A ball bearing of type 624 (4 x 13 x 5 mm) serves as the pressure roller of a wire feeder, and the part to design is the axle that carries it off the side of an aluminium lever. The lever is 6 mm thick with a 4.0 mm through hole, and may not have anything standing out at its back; measured from its front face, the bearing's middle must be at 10.7 mm, and a standard 3.2 mm retaining clip, 0.6 mm thick, holds it on the outside. The roller presses with 15 N and turns slowly in flux dust; plan for 300 pieces a year.

The axle is a cantilever, so I check its root first: 15 N x 10.7 mm = 160 N mm, which in 4 mm gives 25 MPa. That is low for 303 stainless, and the material stands flux without plating.

The shank is 4.03 mm for a press in the lever's 4.0 mm hole. At 5.8 mm long it stops 0.2 mm short of the back face. A 6 mm collar, 8.2 mm long, seats on the lever and brings the bearing to its place, touching only the inner ring.

The journal is 4.006 mm, a light press in the bearing. The clip's groove is 1 mm wide and begins 0.35 mm inside the bearing's outer face, so the clip can lie against the ring. Both ends are chamfered for pressing.

The model, in CadQuery:

```python
"""Pinch stud. z points from the lever to the bearing; z = 0 lies 5.7 mm in front of the lever's front face, and the bearing's middle is at WIRE_Z."""

import cadquery as cq

WIRE_Z = 5
LEVER_Z = (-11.7, -5.7)


def turned(profile):
    """A piece of revolution from corners (radius, z)."""
    return cq.Workplane("XZ").polyline(profile).close().revolve(360, (0, 0), (0, 1))


low, seat = LEVER_Z[0] + 0.2, WIRE_Z - 2.5
journal = [(3, 0), (2.003, 0), (2.003, 4.65), (1.6, 4.65), (1.6, 5.65), (2.003, 5.65), (2.003, 6.5), (1.7, 7), (0, 7)]  # 624 bearing, k5, and DIN 6799 clip

result = turned([(0, low), (1.7, low), (2.015, low + 0.5), (2.015, LEVER_Z[1]), (3, LEVER_Z[1]), *[(r, seat + z) for r, z in journal]])
```
